A firefighting robot cools itself with a small upright sprayer. This job is its cap, which turns plain water jets into two screens: one cone falling on the robot, and one level sheet all round it, with at least 0.5 L/s at 8 bar.

The sprayer's body is given. Zero is its shoulder, 50 mm across, upward positive. Above the shoulder there is an M36 × 1.5 outside thread from 3 to 11 mm, where the body ends; water comes up through an 18 mm bore. Below the shoulder, at -3 mm, twelve 2 mm jets shoot straight out of the 50 mm body. The cap has to turn these downwards.

Supply pressure can reach 14 bar. The water is dirty and the air hot. The cap needs a good grip for screwing on. Build rate: 200 a year.

Both screens come from jets that break on a surface, so the cap has no moving parts and no fine slots to clog.

For the cone, a skirt reaches 6 mm below the shoulder. Its inside widens from 51 to 62 mm, and the twelve side jets strike this slope and turn down.

For the sheet, eight 2 mm holes on a 28 mm circle lead up into a groove 3.2 mm wide, under a 60 mm lid. The jets hit the lid and spread outwards. Eight holes give 25 mm²; at 40 m/s and a coefficient of 0.68 that is 0.68 L/s. A 2 mm space over the body's end feeds them.

Grit in dirty water would block the 2 mm holes, and with three of the eight blocked, the sheet falls to 0.43 L/s, under the 0.5 needed. So each cap comes with a strainer that stands in the body's 18 mm bore, ahead of all twenty jets. It is a 14 mm tube of 0.5 mm stainless sheet with 1 mm holes at 2 mm pitch, 78.5 mm long and closed at the top. A 17.6 mm ring round its open foot rests on the bore's step, 66 mm below the shoulder, and the cap's flat ceiling keeps it down with 0.5 mm of play. The body stays as it is. The program builds the cap alone; the strainer still has to be drawn.

The water passes outwards through over 600 mm² of openings, about ten times the jets' 63 mm². Even with half of them shut, the strainer takes at most 1.5 of the 8 bar, which leaves the sheet 0.68 × √(6.5/8) = 0.61 L/s. It has to be rinsed after each job on dirty water: with the cap off it lifts out, and the thread then gets fresh pipe sealant.

The cap is turned from 6061-T6 and anodised. At 14 bar the water lifts it with about 1.5 kN, which 7 mm of engaged M36 thread carries. Eight flutes, 2 mm deep in the 64 mm outside, give the grip. The jet holes are drilled from inside, before assembly.

CAD program (CadQuery, mm):

```python
"""Sprayer cap. z = 0 is the skirt's lower edge, 6 mm below the body's shoulder. The flat at z = 19 keeps the strainer down in the body's bore."""

import cadquery as cq

FLUTES = 8
SKIRT_H = 6
JET_D = 2
CROWN_JETS = 8


def level(z):
    return cq.Workplane("XY", origin=(0, 0, z))


# the skirt throws a cone of spray down on the robot, and the jets under the lid a level sheet round it
blank = (
    cq.Workplane("XZ")
    .polyline([
        (18, SKIRT_H), (25.5, SKIRT_H), (31, 0), (32, 0), (32, 21), (31, 22),
        (12, 22), (12, 25.2), (30, 25.2), (30, 26.5), (28.5, 28), (0, 28),
        (0, 19), (18.5, 19), (18.5, 16), (18, 16),
    ])
    .close()
    .revolve(360, (0, 0, 0), (0, 1, 0))
)

crown_holes = level(22).polarArray(28 / 2, 0, 360, CROWN_JETS).circle(JET_D / 2).extrude(-3)
# the flutes stop at the skirt's top: the lid's rim only just touches their circle
cap_flutes = level(22).polarArray(76 / 2, 0, 360, FLUTES).circle(16 / 2).extrude(-22)

result = blank.cut(crown_holes).cut(cap_flutes)
```
